- Closes the bottom outlet of a drone's spray tank and passes the liquid on to a hose fitting. It comes off for cleaning the strainer that stands in it.
- Datum: the end face of the outlet neck, which points down. The neck has an external M50 × 2 thread and a 32 mm bore.
- A flat rubber seal, 49 × 35 mm and 2.5 mm thick, is squeezed to 2 mm between neck and cap.
- The strainer's foot, 34.6 mm across, lies inside the seal. The strainer is 14 mm high from the seal's seat and comes out with the cap.
- The fitting below has a G1/4 male thread 8 mm long, with an O-ring under its hexagon.
- With that fitting in place, the cap can drop only 13 mm before it meets pipework.
- Load: a head of about 0.01 bar, hand tightening, vibration.
- Farm chemicals. Yearly need: 500.

The 13 mm drop governs the height. The cap's skirt is 14 mm deep from the seal's seat. With 2 mm taken by the seal it overlaps the neck by 12 mm, so it clears the neck before the fitting touches the pipes. Ten millimetres of that is engaged thread, five turns.

Next to the seat the bore opens to 50.4 mm for 4 mm. This gives the seal room and the threading tool a run-out.

The floor is 3 mm thick, too little for a G1/4 thread. A 22 mm boss carries the port to 10 mm depth, enough for the fitting's 8 mm, with about 4.4 mm of wall round it. Its end face takes the O-ring.

Outside, the cap is 57 mm across and knurled for the hand. I turn it from acetal, which cuts to clean threads and hardly swells in water. At 500 a year a mould with two unscrewing cores wouldn't pay.

The part in FreeCAD (millimetres):

```python
"""Outlet cap, mouth up. The seal's seat is z = 0, 2 mm below the neck's end face."""

import FreeCAD as App
import Part
from FreeCAD import Vector

PORT_D = 13.16
PORT_DEPTH = 10
OUTLET_D = 50
CAP_WALL, CAP_FLOOR, CAP_H, CAP_RELIEF = 3.5, 3, 14, (0.2, 4)
CAP_BOSS_D = 22


def round_body(corners):
    """A solid of revolution about z from corners (r, z)."""
    points = [Vector(r, 0, z) for r, z in corners]
    profile = Part.Face(Part.makePolygon(points + [points[0]]))
    return profile.revolve(Vector(0, 0, 0), Vector(0, 0, 1), 360)


d = OUTLET_D
floor = [(PORT_D / 2, 0), (PORT_D / 2, -PORT_DEPTH), (CAP_BOSS_D / 2, -PORT_DEPTH), (CAP_BOSS_D / 2, -CAP_FLOOR)]

(beyond, wide), r, outside = CAP_RELIEF, d / 2, d / 2 + CAP_WALL

result = round_body(floor + [
    (outside - 1, -CAP_FLOOR),
    (outside, 1 - CAP_FLOOR),
    (outside, CAP_H - 0.5),
    (outside - 0.5, CAP_H),
    (r + 0.3, CAP_H),
    (r, CAP_H - 0.3),
    (r, wide),
    (r + beyond, wide),
    (r + beyond, 0),
])
Part.show(result)
```
